Three of these planet gears sit in the last stage of every gearhead, so plan for 9,000 a year. The stage's output takes 6 N m for a moment, which comes to 256 N on each planet's pin and 128 N at each of its two tooth contacts.

From the stage's axis: the sun has 21 teeth, with 5.8 mm of their length in mesh, the fixed ring has 57 and measures 22.24 mm over its tooth tips, and both are module 0.4 at 20 degrees. The pins are hardened, ground, 3 mm thick, and stand at 7.8 mm, 120 degrees apart. Lengthwise there is 6.2 mm between a hardened washer and the carrier's plate. The planet spins on its pin at up to 230 rpm, both ways, in grease. Play at the output matters, so keep the fits close.

Ring and sun leave room for (57 - 21) / 2 = 18 teeth, just enough to avoid undercut at 20 degrees. The gear is 8 mm over its tips.

I make it 6 mm wide, which leaves 0.1 mm on each side. Tooth bending against the sun is then 128 / (5.8 x 0.4 x 0.31) = about 180 MPa. Every tooth is loaded on both flanks in each turn, so the bending reverses. Case-hardened 16MnCr5 has ample reserve for that and resists wear.

It runs straight on its pin. Within the chamfers the pressure is 256 / (3 x 5.4) = 16 MPa, which grease on two hard surfaces bears at this speed, and a bush would only thin the rim. The bore is 3.04 mm: enough for a film of grease, at a cost of 0.3 degrees of play at the output. Between bore and tooth roots 1.6 mm of steel remains.

The teeth are hobbed straight through, so blanks can be stacked.

The part in CadQuery (millimetres):

```python
"""Third planet."""

import math
import cadquery as cq

EDGE = 0.2  # broken edge
LEAD = 0.3  # lead-in chamfer
MODULE = 0.4
PRESSURE_ANGLE = 20
RING_TEETH = 57
BACKLASH = 0.025  # taken off every tooth
PIN_D = 3
PIN_PLAY = 0.04

sun = 21
width = 6


def polar(r, degrees):
    return r * math.cos(math.radians(degrees)), r * math.sin(math.radians(degrees))


def tip_d(teeth, shift=0):
    return MODULE * (teeth + 2 + 2 * shift)


def toothed(teeth, shift, root_r, tip_r, thinner):
    """An involute outline between two radii, with a tooth at the angle 0."""
    alpha = math.radians(PRESSURE_ANGLE)
    base_r = MODULE * teeth / 2 * math.cos(alpha)
    thickness = MODULE * (math.pi / 2 + 2 * shift * math.tan(alpha)) - thinner

    def flank(r, middle, side):
        roll = math.acos(min(base_r / r, 1))
        half = thickness / (MODULE * teeth) + math.tan(alpha) - alpha - math.tan(roll) + roll
        return polar(r, middle + side * math.degrees(half))

    low, pitch = max(base_r, root_r), 360 / teeth
    mid = low + 0.4 * (tip_r - low)
    outline = cq.Workplane("XY").moveTo(*flank(root_r, 0, -1))
    for middle in (k * pitch for k in range(teeth)):
        if low > root_r:
            outline = outline.lineTo(*flank(low, middle, -1))
        outline = (
            outline
            .threePointArc(flank(mid, middle, -1), flank(tip_r, middle, -1))
            .threePointArc(polar(tip_r, middle), flank(tip_r, middle, 1))
            .threePointArc(flank(mid, middle, 1), flank(low, middle, 1))
        )
        if low > root_r:
            outline = outline.lineTo(*flank(root_r, middle, 1))
        outline = outline.threePointArc(
            polar(root_r, middle + pitch / 2), flank(root_r, middle + pitch, -1)
        )
    return outline.close()


def spur(teeth, shift=0):
    tip_r = tip_d(teeth, shift) / 2
    return toothed(teeth, shift, tip_r - 2.25 * MODULE, tip_r, BACKLASH)


teeth = (RING_TEETH - sun) // 2
shift = 0

blank = (
    cq.Workplane("XY")
    .circle(tip_d(teeth, shift) / 2)
    .extrude(width)
    .edges("%CIRCLE")
    .chamfer(EDGE)
    .faces(">Z")
    .workplane(origin=(0, 0, 0))
    .hole(PIN_D + PIN_PLAY)
    .edges(cq.selectors.RadiusNthSelector(0))
    .chamfer(LEAD)
)

result = blank.intersect(spur(teeth, shift).extrude(width))
```
